- One of two supports for a drone's tilting camera. This one takes the servo's torque: 0.36 N m at most.
- Datum: the middle of its foot, on a rail 9 mm wide; x forward, z up, "inboard" towards the camera.
- Two M3 screws come up through the rail at x = ±5 mm.
- Tilt axis: x = 3, z = 39, running inboard.
- The servo rides on the camera. Its top face is 11 mm inboard of the datum and turns. The heads of its four case screws stand 0.8 mm proud of that face.
- Its disc horn, 19 mm across and 2 thick, must seat on this part 4 mm inboard, facing outwards. Its 8.4 mm hub points to the servo. Four 2.2 x 6.5 mm screws on a 14 mm circle hold it.
- A bump puts up to 14 N fore and aft on the axis.
- 150 a year.

The horn's seat and the servo's face leave 7 mm between them. A round eye, 21 mm across and 5.5 thick, fills this down to a 1.5 mm running gap, or 0.7 mm where the heads of the case screws pass. A hole of 8.8 mm clears the hub. The four screws have 4.5 mm of thread in the eye, and at 0.36 N m each carries 360 / (4 × 7) = 13 N.

The leg starts as a 20 x 9 mm foot, leans inboard, and narrows to 10 x 7 mm before it meets the eye. Its 2 mm corner radii leave that neck, 19 mm above the foot, a section modulus of 102 mm³. Bump and torque together give (14 × 20 + 360) / 102 = 6.3 MPa, which is low for PA12.

The foot takes two heat-set M3 inserts from below, in 4 mm holes 6.5 deep, so the camera can be removed often without wearing plastic threads.

It is sintered lying down, with the layers stacked along the tilt axis. They run up the leg rather than across it.

CAD program (build123d, mm):

```python
"""Servo upright, in the drone's coordinates: the brief's datum lies at (143, -56, 9), and inboard is +y."""

from functools import cache
from build123d import *

PILOT_D = 1.7
NOSE_RAIL_Y = 56
NOSE_TOP = 9
TILT_X, TILT_Z, FOOT_SCREWS = 146, 48, (138, 148)
EYE_IN, EYE_OUT, HORN_D, HORN_HOLES = -46.5, -52, 19, 7
CUT = Mode.SUBTRACT
ON = (Align.CENTER, Align.CENTER, Align.MIN)


def rod(d, start, way, length, mode=Mode.ADD):
    with Locations(Plane(start, z_dir=way)):
        Cylinder(d / 2, length, align=ON, mode=mode)


def posts(places, d, z0, z1, mode=Mode.ADD):
    with Locations([(x, y, z0) for x, y in places]):
        Cylinder(d / 2, z1 - z0, align=ON, mode=mode)


@cache
def make_servo_upright():
    middle = sum(FOOT_SCREWS) / 2
    with BuildPart() as leg:
        for z, x, y, long, wide in ((NOSE_TOP, middle, -NOSE_RAIL_Y, 20, 9), (17, middle, -NOSE_RAIL_Y + 0.3, 18, 9), (28, TILT_X - 1, -52.5, 10, 7), (41, TILT_X, (EYE_IN + EYE_OUT) / 2, 11, 5)):
            with BuildSketch(Plane.XY.offset(z)), Locations((x, y)):
                RectangleRounded(long, wide, 2)
        loft(ruled=True)
        rod(HORN_D + 2, (TILT_X, EYE_OUT, TILT_Z), (0, 1, 0), EYE_IN - EYE_OUT)
        rod(HORN_D + 1, (TILT_X, EYE_OUT, TILT_Z), (0, -1, 0), 5, CUT)
        with Locations(Plane((TILT_X, EYE_OUT, TILT_Z), x_dir=(1, 0, 0), z_dir=(0, -1, 0))):
            Hole(4.4, 8)
            with PolarLocations(HORN_HOLES, 4):
                Hole(PILOT_D / 2, EYE_IN - EYE_OUT)
        posts([(x, -NOSE_RAIL_Y) for x in FOOT_SCREWS], 4, NOSE_TOP, NOSE_TOP + 6.5, CUT)
    return leg.part


result = make_servo_upright()
```
